Each drive wheel of a robot vacuum cleaner runs in a well that is open at the top, and dirt thrown up there must not reach the electronics. This part closes it. From the middle of the well's level rim, the rim's outside measures 21.7 mm across the robot and 76.4 mm along it, with a wall of about 1.4 mm. Inboard, a slot 13 mm wide breaks the rim, where the wheel's hub rises and falls. The 64 mm tyre has its axis 8 mm below the rim and 1 mm forward. With its wheel it is 14 mm wide, from 7.85 mm inboard of the rim's middle to 6.15 mm outboard. It rises to 24 mm above the rim and only drops from there. Two bosses for 2.9 mm screws stand level with the rim, 14.45 mm outboard and 16 mm to front and rear. Five wires up to 1.4 mm thick run past on the outboard side, 6 to 13 mm above the rim, and must stay off the shell. The ceiling is 35.8 mm up. The robot has one well on each flank, so 100,000 are needed a year.

An arched roof follows the tyre. It is as high as a box would be, but takes less room and plastic toward the front and rear. Its outer radius is 39.9 mm and its top lies 28.5 mm above the rim, which leaves at least 2.6 mm over the tread. Beside the tyre the gap is smallest inboard, at about 1.1 mm. The foot matches the rim's outline, stands on its wall and bridges the hub's slot.

It carries no load beyond its screws, so it is plain ABS, 1.7 mm thick, moulded open side down without slides. A 2 mm flange on the outboard side takes both screws.

Between them stands a wall 1.8 mm thick and 18 mm high, 5.2 mm away from the roof. The wires drop into that gap from above, so no separate clip is needed. The guard is the same toward front and rear. Turned half round it fits the other flank, and one mould serves both.

The model, in FreeCAD:

```python
"""Wheel guard. The roof of a wheel's well, with a clip for the wires. Origin: the middle of the well's rim.."""

from math import radians, tan

import FreeCAD as App
import Part
from FreeCAD import Vector

THIN_WALL = 1.7
RIB_DRAFT = 0.6
ROUND = 1
CLEAR = 3.2
SEAM_Z = 40
COLUMN_Z = 60
AXLE_Y = 63
WHEEL_D = 64
WHEEL_X = 112
TYRE_WIDE = 14
WELL_X, WELL_Y = (WHEEL_X - 1.3, WHEEL_X + TYRE_WIDE + 3), (AXLE_Y + 1, WHEEL_D + 9)  # from and to; middle and length
GUARD_TOP, GUARD_SCREW_X, GUARD_PITCH = WHEEL_D + 4.5, WELL_X[1] + 5.3, 32  # the roof of each well
CASE_PLATE = 2
CLIP_X = WELL_X[1] + 4.3


def span(middle, length):
    return middle - length / 2, middle + length / 2


def lean(height, draft=RIB_DRAFT):
    return abs(height) * tan(radians(draft))


def outline(xs, ys, z, inset=0, r=0):
    """A rectangle at height z, moved in by the inset, with corners of radius r before the inset."""
    (x0, x1), (y0, y1) = xs, ys
    if not r:
        x0, x1, y0, y1 = x0 + inset, x1 - inset, y0 + inset, y1 - inset
        corners = [Vector(x0, y0, z), Vector(x1, y0, z), Vector(x1, y1, z), Vector(x0, y1, z)]
        return Part.makePolygon(corners + corners[:1])
    centres = [(x1 - r, y1 - r), (x0 + r, y1 - r), (x0 + r, y0 + r), (x1 - r, y0 + r)]
    arcs = [
        Part.makeCircle(r - inset, Vector(x, y, z), Vector(0, 0, 1), 90 * i, 90 * i + 90)
        for i, (x, y) in enumerate(centres)
    ]
    edges = []
    for i, arc in enumerate(arcs):
        following = arcs[(i + 1) % 4]
        edges += [arc, Part.makeLine(arc.Vertexes[-1].Point, following.Vertexes[0].Point)]
    return Part.Wire(edges)


def block(xs, ys, zs, r=0):
    """A drafted box between two x and two y, with corners of radius r."""
    low = outline(xs, ys, zs[0], 0, r)
    top = outline(xs, ys, zs[1], lean(zs[1] - zs[0]), r)
    return Part.makeLoft([low, top], True, True)


middle, half, high = sum(WELL_X) / 2, (WELL_X[1] - WELL_X[0]) / 2 + THIN_WALL, GUARD_TOP - SEAM_Z
radius = ((WELL_Y[1] / 2 + THIN_WALL) ** 2 + high**2) / (2 * high)


def well(inset):
    """The rounded body of the well, moved in by the inset."""
    body = block((inset - half, half - inset), span(0, 2 * radius + 2), (0, high + 1))
    # Pointing along -x keeps the cylinder's seam below the rim
    roof = Part.makeCylinder(radius - inset, 4 * half, Vector(2 * half, 0, high - radius), Vector(-1, 0, 0))
    body = body.common(roof)
    # The two curved edges of the roof; all the others lie on the rim
    edges = [e for e in body.Edges if e.CenterOfMass.z > 1]
    return body.makeFillet(ROUND + THIN_WALL - inset, edges)


guard = block((0, GUARD_SCREW_X - middle + 3.6), span(0, GUARD_PITCH + 7.2), (0, CASE_PLATE), r=3)
guard = guard.fuse(well(0)).removeSplitter()
guard = guard.cut(well(THIN_WALL))

clip_x = 2 * CLIP_X - WELL_X[1] - THIN_WALL - middle
clip = block((clip_x, clip_x + 1.8), (-5, 5), (CASE_PLATE, COLUMN_Z - SEAM_Z))
guard = guard.fuse(clip).removeSplitter()

for y in span(0, GUARD_PITCH):
    guard = guard.cut(Part.makeCylinder(CLEAR / 2, CASE_PLATE, Vector(GUARD_SCREW_X - middle, y, 0)))

result = guard.removeSplitter()
Part.show(result)
```
